A patient holds this latch pressed to put a handle on a crank pin or take it off. 4,000 a year.

- Datum: pin axis; z = 0 at the crank disc's face; the thumb presses toward +y.
- Pin: 10 across. The groove to catch runs from z = 11.4 to 16 and is 8 across; its root is rounded, by 1 at the disc's end and 0.5 at the outer end. Another, 2.65 wide, at z = 57 must be passed over.
- The handle's insert guides the latch in a slot 16.3 wide and 3.5 high, centred at z = 14.
- A spring, 3 across, pushes from +y with 6 to 9 N; its end is at y = 9.1.
- A fixed 2.2 mm screw, parallel to the pin at y = -12, must limit travel to 1.5.
- The handle's collar has 23 outside and 20.6 inside radius. Its window, at y = -23, is 23 x 8 with round ends.
- Pull along the pin: 67 N.

Catch, button and stop are one moulding in glass-filled nylon, parted through its middle, so only the spring and the screw are added.

The catch is a plate 16 mm wide and 3.2 mm thick. That thickness fills the right groove with play and can't drop into the 2.65 mm one. Its hole is 11.2 mm across and sits 1.5 mm off the pin's axis. At rest the far rim stands 0.9 mm into the groove. Pressed by 1.5 mm, the hole is centred and clears the pin by 0.6 mm all round. A pull brings the rim's corner against the 0.5 mm radius at the groove's root, which can push the key back by up to 0.4 mm. The last 0.5 mm of the flank is square and holds it there. The rim then bears on about 3.4 mm², so 67 N gives roughly 20 MPa, which glass-filled nylon bears easily.

A slot round the screw ends the travel at 1.5 mm, so the spring can't push the key out of the collar.

The button is 22 x 7 mm and follows the collar's curve at 25.5 mm radius. It stands 2.5 mm proud, and still 1 mm when pressed, so a weak thumb can reach full travel. A small spigot holds the spring in place.

CAD program (CadQuery, mm):

```python
"""Handle key."""

import cadquery as cq

KEY_SPRING = (3, 0.45, 11.5)
HANDLE_GROOVE = 14
GROOVE_D = 8
COLLAR_BORE_R = 20.6
SLIDE_W = 16
SLIDE_T = 3.2
SLIDE_TRAVEL = 1.5
THUMB_W = 22
THUMB_T = 7
THUMB_R = 25.5
STOP_SCREW_Y = -12

KEY_TIP = COLLAR_BORE_R - KEY_SPRING[2]


def key_plate(reach):
    """The catch of an accessory: the far rim of its hole lies in the pin's groove."""
    return (
        cq.Workplane("XY", origin=(0, 0, HANDLE_GROOVE))
        .moveTo(0, (KEY_TIP - reach) / 2)
        .rect(SLIDE_W, KEY_TIP + reach)
        .moveTo(0, -SLIDE_TRAVEL)
        .circle(GROOVE_D / 2 + SLIDE_TRAVEL + 0.1)
        # the screw in this slot ends its travel
        .moveTo(0, STOP_SCREW_Y - SLIDE_TRAVEL / 2)
        .slot2D(SLIDE_TRAVEL + 2.3, 2.3, 90)
        .extrude(SLIDE_T / 2, both=True)
    )


# spigot for the spring
spigot = cq.Workplane("XY", origin=(0, KEY_TIP, HANDLE_GROOVE)).box(1.4, 4, 1.4)

# it follows the collar's curve
button = (
    cq.Workplane("XZ", origin=(0, 0, HANDLE_GROOVE))
    .slot2D(THUMB_W, THUMB_T)
    .extrude(30)
    .intersect(cq.Workplane("XY").circle(THUMB_R).extrude(30, both=True))
    .faces("<Y")
    .edges()
    .fillet(1)
    .cut(cq.Workplane("XY").circle(THUMB_R - 4).extrude(30, both=True))
)

result = key_plate(COLLAR_BORE_R + 2).union(spigot).union(button)
```
